If a quartz crucible breaks, 700 kg of silicon at about 1,450 °C runs down. That is 272 litres, and this tray must hold it above the furnace's floor.

From the tray's underside, which lies on felt, and the furnace's axis:
- A felt sleeve 210 mm across rises in the middle.
- Heater posts of 110 mm pass at x 0, y ±280 and ±585. They are live and must not touch the tray.
- Exhaust ducts of 170 mm pass at x ±320, y 460.
- A ring heater 860 mm across lies above, with its underside at 320 mm.
- Felt of 1,346 mm bore surrounds the tray.

The tray's rim also carries the hot zone's liners and lid, about 300 kg. The lowest liner is 1,296 mm inside and 1,336 outside, with a recess in its foot 1,316 mm across and 11 deep. Metal would spoil the crystal. One per furnace, 300 a year.

Seven things pass through this floor, so each hole has a 12 mm collar up to the brim at 300 mm. Without the collars, melt would run out at the first hole. The well is 280 mm deep and holds 1.132 m² × 0.28 m = 317 litres. The whole charge stands 240 mm deep.

Graphite stays solid at this heat and brings no metal into the zone. The tray is turned from a pressed disc, and the well is milled out between the collars. Where collars run into the outer wall, corners of 42 mm radius let a stout cutter reach the floor.

The brim stays 20 mm under the heater. A tongue 10 mm high on the rim centres the liner with 0.5 mm of play.

Sleeve and ducts have 1 mm round them. The live posts need 10 mm. Melt that runs down a post could pass through that gap, which remains to be tested.

CAD program (FreeCAD, mm):

```python
"""Spill tray. Every hole has a collar up to the brim, so it holds the whole charge."""

import FreeCAD as App
import Part
from FreeCAD import Vector
from math import sqrt


def grid(xs, ys, zs):
    return [Vector(x, y, z) for x in xs for y in ys for z in zs]


def both(half, middle=0):
    return (middle - half, middle + half)


Z = Vector(0, 0, 1)
SIDE_POLES, BOTTOM_POLES = grid([0], both(585), [0]), grid([0], both(280), [0])
POLES = SIDE_POLES + BOTTOM_POLES
EXHAUST_Y = 460
EXHAUST_PORTS = grid(both(320), [EXHAUST_Y], [0])
TRAY_T = 20
TRAY_H = 300
TRAY_COLLAR = 12
TRAY_CORNER = 42
TRAY_BORE = 212
DUCT_D = 170
LINER_R = 648
LINER_WALL = 20
REBATE, REBATE_PLAY = 10, 1
POST_D = 110
SERVICE_HOLES = [(POLES, POST_D + 20), (EXHAUST_PORTS, DUCT_D + 2)]  # places, diameter


def half_section(corners):
    """A face of (radius, z) corners, to revolve about z."""
    points = [Vector(0, r, z) for r, z in corners]
    return Part.Face(Part.makePolygon(points + points[:1]))


def service_holes(holes, depth):
    return [Part.makeCylinder(diameter / 2, depth, p) for points, diameter in holes for p in points]


def liner_rim(z):
    """The rebate on which a liner stacks, from the outside inward."""
    step = LINER_R + REBATE - REBATE_PLAY / 2
    return [(LINER_R + LINER_WALL, z), (step, z), (step, z + REBATE), (LINER_R, z + REBATE)]


def wall_collar(centre, radius):
    """The outline of a collar that runs into the tray's wall, with rounded corners."""
    distance = centre.Length
    out = centre * (1 / distance)
    side = Z.cross(out)
    reach = LINER_R - TRAY_CORNER
    cos_a = (reach**2 + distance**2 - (radius + TRAY_CORNER)**2) / (2 * reach * distance)
    sin_a = sqrt(1 - cos_a**2)

    def corner(sign):
        """Points of the rounding: on the wall, halfway, on the collar."""
        to_wall = out * cos_a + side * (sign * sin_a)
        middle = to_wall * reach
        to_collar = (centre - middle) * (1 / (radius + TRAY_CORNER))
        halfway = to_wall + to_collar
        halfway.normalize()
        return [middle + way * TRAY_CORNER for way in (to_wall, halfway, to_collar)]

    wall_1, mid_1, collar_1 = corner(1)
    wall_2, mid_2, collar_2 = corner(-1)
    arcs = [
        Part.Arc(wall_2, out * LINER_R, wall_1),
        Part.Arc(wall_1, mid_1, collar_1),
        Part.Arc(collar_1, centre - out * radius, collar_2),
        Part.Arc(collar_2, mid_2, wall_2),
    ]
    return Part.Wire([arc.toShape() for arc in arcs])


def collars():
    """The collars round posts and ducts, from the tray's floor to the brim."""
    height = TRAY_H - TRAY_T
    solids = []
    for points, diameter in SERVICE_HOLES:
        radius = diameter / 2 + TRAY_COLLAR
        for p in points:
            if p.Length + radius > LINER_R:
                solid = Part.Face(wall_collar(p, radius)).extrude(Z * height)
            else:
                solid = Part.makeCylinder(radius, height, p)
            solids.append(solid.translated(Z * TRAY_T))
    return solids


def tray_blank():
    """Floor, wall with its rim, and the collar round the shaft."""
    collar_r = TRAY_BORE / 2 + TRAY_COLLAR
    section = half_section([
        (TRAY_BORE / 2, 0),
        (LINER_R + LINER_WALL, 0),
        *liner_rim(TRAY_H),
        (LINER_R, TRAY_T),
        (collar_r, TRAY_T),
        (collar_r, TRAY_H),
        (TRAY_BORE / 2, TRAY_H),
    ])
    return section.revolve(Vector(0, 0, 0), Z, 360)


piece = tray_blank().multiFuse(collars())
piece = piece.cut(service_holes(SERVICE_HOLES, TRAY_H + REBATE))

result = piece
Part.show(result)
```
